This shaft drives a jaw crusher's swing jaw round a circle of 12 mm radius. Positions are from its middle, the same toward both ends.
- Jaw bearings: 180 mm bore, shrunk on, 350 to 462 mm, on the eccentric. A spacer disc inboard needs a shoulder at 327; a sliding 180 mm seal ring follows outboard, to 530.
- Frame bearings: centred at 628, on withdrawal sleeves of 145 mm bore, 579 to 714. Lock nuts M140 × 2 with tab washers, 714 to 738.
- Keyed seal rings: 145 mm bore, 530 to 574; key 12 × 32 mm.
- Wheels: 130 mm bore, pressed on, 755 to 955, against rings shouldered at 740; key 32 × 18 × 180 mm, on the eccentric's side. End plates take three M20 bolts on an 84 mm circle.
- Each frame bearing: 294 kN rated, 20,000 times an hour; about 965 kN in a rare steel jam.
- 1070 N m from the belts at 331 rpm; in a full stroke the wheels bring it to 4800 N m at the eccentric.
- 40 a year.

Bending sets the diameters. At the neck's root, 102 mm from the frame bearing's middle, the rated load gives 294,000 × 102 / 299,000 = 100 MPa. Under the jaw bearing, 222 mm away, it gives 294,000 × 222 / 573,000 = 114 MPa. A steel jam raises that to 965,000 × 222 / 573,000 = 374 MPa. Tempered 42CrMo4 yields at about 500 MPa in this thickness, so I turn the shaft from forged bar of that steel.

Body and journals are turned and ground about one axis; necks, threads and wheel seats about another, 12 mm away. On the low side this leaves a step of 90 − 12 − 72.5 = 5.5 mm, enough for a 4 mm root radius.

The journals are 0.08 mm oversize, to grip the jaw bearings. Outboard of them the diameter drops to 179.96 mm, so the seal rings slide on. The 220 mm body gives each spacer disc a 20 mm shoulder. The wheel seats are 0.06 mm oversize.

The model, in CadQuery:

```python
"""Eccentric shaft. Journals for the bearings 23236 (180 r6), necks for the sleeves AHX 2330, M140 x 2 for the nuts KM 28, wheel seats 130 r6, keyseats to DIN 6885."""

from math import cos, radians, sin, tan
import cadquery as cq

THROW, THROW_ANGLE = 12, 185  # the eccentric's offset, toward +x here, and its angle in the machine at rest; END_BOLT_ANGLE counts from the same zero
BODY_D, JOURNAL_D, NECK_D, THREAD_D, WHEEL_BORE = 220, 180, 145, 140, 130
SHRINK, WHEEL_GRIP, SLIP = 0.08, 0.06, 0.04  # on the diameter of the journals and of the wheel seats (H7/r6), and off that of the necks
DISC_X = 327
JAW_BEARING_X = 350
JAW_BEARING_W = 112
FRAME_RING_X = 530
THREAD_X = 710
THREAD_START = 714
OUTER_RING_X = 740
SHAFT_END = 945
CENTRE_HOLE = (10, 21.2)  # DIN 332 A
RING_CHAMFER = 1.5
TAB_R = 65
TAB_SLOT = (18, 48)
TAB_SLOT_X = 728
WHEEL_KEY, WHEEL_KEY_DEPTHS, WHEEL_KEY_X = (32, 18, 180), (11, 7.4), 846  # DIN 6885 for a shaft of 130
RING_KEY, RING_KEY_DEPTHS, RING_KEY_X = (12, 8, 32), (5, 3.3), 553
END_BOLTS = 3
END_CIRCLE = 42
END_BOLT_ANGLE = 35
END_TAP = 40
END_BOLT_D = 20

KEYSEATS = [(WHEEL_BORE / 2 - WHEEL_KEY_DEPTHS[0], WHEEL_KEY_X, *WHEEL_KEY[::2]), (NECK_D / 2 - RING_KEY_DEPTHS[0], RING_KEY_X, *RING_KEY[::2]),
            (TAB_R - 1, TAB_SLOT_X, *TAB_SLOT)]


def key_shape(width, height, length, floor, middle):
    """A round-ended key: its length along z, its height along x from its floor."""
    return cq.Workplane("YZ", origin=(floor, 0, middle)).slot2D(length, width, 90).extrude(height)


def root(r, z, radius):
    """A turned radius at the foot of a shoulder on z: its start, middle and end."""
    return [(r + radius * (1 - sin(radians(a))), z + radius * (1 - cos(radians(a)))) for a in (0, 45, 90)]


journal, ring_seat, neck, seat = (d / 2 for d in (JOURNAL_D + SHRINK, JOURNAL_D - SLIP, NECK_D - SLIP, WHEEL_BORE + WHEEL_GRIP))
bearing_end, journal_end, thread = JAW_BEARING_X + JAW_BEARING_W, FRAME_RING_X - 4, THREAD_D / 2
roots = root(journal, DISC_X, 3), root(neck, journal_end, 4), root(seat, OUTER_RING_X, RING_CHAMFER)

# Half the shaft: body and journal about the eccentric
eccentric = (
    cq.Workplane("XZ", origin=(THROW, 0, 0))
    .polyline([(0, 0), (BODY_D / 2, 0), (BODY_D / 2, DISC_X - 2), (BODY_D / 2 - 2, DISC_X), roots[0][0]])
    .threePointArc(*roots[0][1:])
    .polyline([(journal, bearing_end - 1), (ring_seat, bearing_end), (ring_seat, journal_end - 3), (ring_seat - 1, journal_end), (0, journal_end)],
              includeCurrent=True)
    .close()
    .revolve(360, (0, 0, 0), (0, 1, 0))
)

# Neck, thread and wheel seat about the axis
centric = (
    cq.Workplane("XZ")
    .moveTo(0, journal_end)
    .lineTo(*roots[1][0])
    .threePointArc(*roots[1][1:])
    .polyline([(neck, THREAD_X - 1), (neck - 1, THREAD_X), (thread - 1.5, THREAD_X), (thread - 1.5, THREAD_START), (thread, THREAD_START + 1.5),
               (thread, OUTER_RING_X - 1), (thread - 1, OUTER_RING_X), roots[2][0]], includeCurrent=True)
    .threePointArc(*roots[2][1:])
    .polyline([(seat, SHAFT_END - 3), (seat - 2, SHAFT_END), (0, SHAFT_END)], includeCurrent=True)
    .close()
    .revolve(360, (0, 0, 0), (0, 1, 0))
)

drill, cone = (d / 2 for d in CENTRE_HOLE)
centre_hole = (
    cq.Workplane("XZ")
    .polyline([(0, SHAFT_END - 2 * cone), (drill, SHAFT_END - 2 * cone), (drill, SHAFT_END - (cone - drill) / tan(radians(30))),
               (cone, SHAFT_END), (0, SHAFT_END)])
    .close()
    .revolve(360, (0, 0, 0), (0, 1, 0))
)

end_holes = (
    cq.Workplane("XY", origin=(0, 0, SHAFT_END))
    .polarArray(END_CIRCLE, END_BOLT_ANGLE - THROW_ANGLE, 360, END_BOLTS)
    .circle(END_BOLT_D / 2)
    .extrude(-END_TAP)
)

shaft = eccentric.union(centric).cut(centre_hole).cut(end_holes)
for floor, middle, width, length in KEYSEATS:
    shaft = shaft.cut(key_shape(width, 20, length, floor, middle))

result = shaft.mirror("XY", union=True)
```
